A strapped 220 g battery, 80 x 40 mm, mustn't creep about on a quadcopter's flat deck during rolls and flips. Design what lies between the two.

Measured from the frame centre (x right, y forward), the deck is 44 mm wide at most, with waists for the strap, and ends at y = −81.5; on the centre line a notch in its tail runs in to y = −67.5. In front a camera mount begins at y = 26; on the centre line its edge is hollowed to y = 34. Button heads, 5.7 mm across and 1.65 mm high, stand on the deck at (±15, −30.5) and (±16, −77). The battery must not rest on them. Windows in the deck have to stay open, as one passes the battery lead.

At full thrust the battery presses down with 22 N. It has to go on without screws. 1,200 a year.

Grip and a seat above the screw heads both point to a rubber sheet. At 2 mm it holds the battery 0.35 mm clear of heads 1.65 mm high. It has a self-adhesive back, so it needs no fasteners.

A laser does all the work in one setting and needs no die. It first scores the face, then cuts the windows and the outline. Two crossing sets of vee grooves, 0.3 mm deep and 1.75 mm apart, leave square studs with tops about 1 mm wide. They stand at 45° to the craft, and their edges resist sliding both lengthwise and sideways.

The outline follows the deck's waists, which leaves the strap its place, and the windows repeat the deck's. It is notched round the forward pair of heads and ends just ahead of the rear pair. In front a nose fills the hollow in the camera mount's edge.

CAD program (CadQuery, mm):

```python
"""Battery pad. Two crossing sets of vee grooves leave the studs that grip the battery; the outline lies at 45 degrees to them."""

import math

import cadquery as cq

DECK_SIDE = [(17.5, 25, 4), (20.5, 15.5, 10), (18.3, 7, 12), (18.3, -3.5, 25), (22.5, -16.5, 7)]
DECK_NOTCH = [(2, -67.5, 3), (0, -67.5, 0)]
SPINE, WINDOW_R = 4.2, 0.8
DECK_WINDOWS = [[(SPINE, 26, WINDOW_R), (12, 20, 1), (SPINE, 7, WINDOW_R)],
                [(13, 9.5, WINDOW_R), (SPINE, 0, 3), (SPINE, -15, 5), (10, -23.5, 2), (13, -23.5, 2), (16.5, -16.5, 3), (13, -5, 20)],
                [(9.5, -37, WINDOW_R), (SPINE, -46.5, 8), (SPINE, -60.5, 3), (7.5, -64.5, 1.2), (9.5, -64.5, 1.2)]]
LEAD_WINDOW = [(0, -17.5, 2), (5.5, -25, 4), (2, -41, 1.8)]
STUD_PITCH, STUD_ANGLE, GROOVES, GROOVE_W = 1.75, 45, 72, 0.7
PAD_T, GROOVE_DEPTH, GROOVE_FLOOR = 2, 0.3, 0.3  # the battery lies clear of the screw heads
PAD_NOSE = [(0, 34.5, 4), (7.5, 29, 6), (10, 25.5, 2.5)]
PAD_TAIL = [(18, -27.5, 6), (9, -27.5, 3), (9, -33.5, 2.5), (15.3, -37, 3.5), (15.3, -68.5, 2.5), (11, -68.5, 2), (6.5, -74.5, 1.2)]


def both_sides(half):
    """A whole outline from its right half."""
    corners = half + [(-x, y, r) for x, y, r in reversed(half) if x]
    return [(x, y, r) for x, y, r in corners if x or r]


def left(corners):
    return [(-x, y, r) for x, y, r in corners]


def shape(corners):
    """The sketch inside straight lines from corner to corner, each corner rounded by its radius."""
    points = [cq.Vector(x, y, 0) for x, y, _ in corners]
    sketch = cq.Workplane("XY")
    for i, (x, y, r) in enumerate(corners):
        corner = points[i]
        back = (points[i - 1] - corner).normalized()
        ahead = (points[(i + 1) % len(points)] - corner).normalized()
        half_angle = back.getAngle(ahead) / 2
        setback = r / math.tan(half_angle)
        start = corner + back * setback
        middle = corner + (back + ahead).normalized() * (r / math.sin(half_angle) - r)
        end = corner + ahead * setback
        sketch = sketch.lineTo(start.x, start.y) if i else sketch.moveTo(start.x, start.y)
        sketch = sketch.threePointArc((middle.x, middle.y), (end.x, end.y))
    return sketch.close()


def deck_windows():
    return [shape(c) for window in DECK_WINDOWS for c in (window, left(window))] + [shape(both_sides(LEAD_WINDOW))]


part = shape(both_sides(PAD_NOSE + DECK_SIDE + PAD_TAIL + DECK_NOTCH)).extrude(PAD_T)
for window in deck_windows():
    part = part.cut(window.extrude(PAD_T))

groove = (
    cq.Workplane("XZ", origin=(0, 0, PAD_T - GROOVE_DEPTH))
    .polyline([(-GROOVE_FLOOR / 2, 0), (GROOVE_FLOOR / 2, 0), (GROOVE_W / 2, GROOVE_DEPTH), (-GROOVE_W / 2, GROOVE_DEPTH)])
    .close()
    .extrude(GROOVES * STUD_PITCH / 2, both=True)
)
grooves = (
    cq.Workplane("XY")
    .rarray(STUD_PITCH, 1, GROOVES, 1)
    .eachpoint(lambda loc: groove.val().moved(loc))
)
for angle in (-STUD_ANGLE, STUD_ANGLE):
    part = part.cut(grooves.rotate((0, 0, 0), (0, 0, 1), angle))

result = part
```
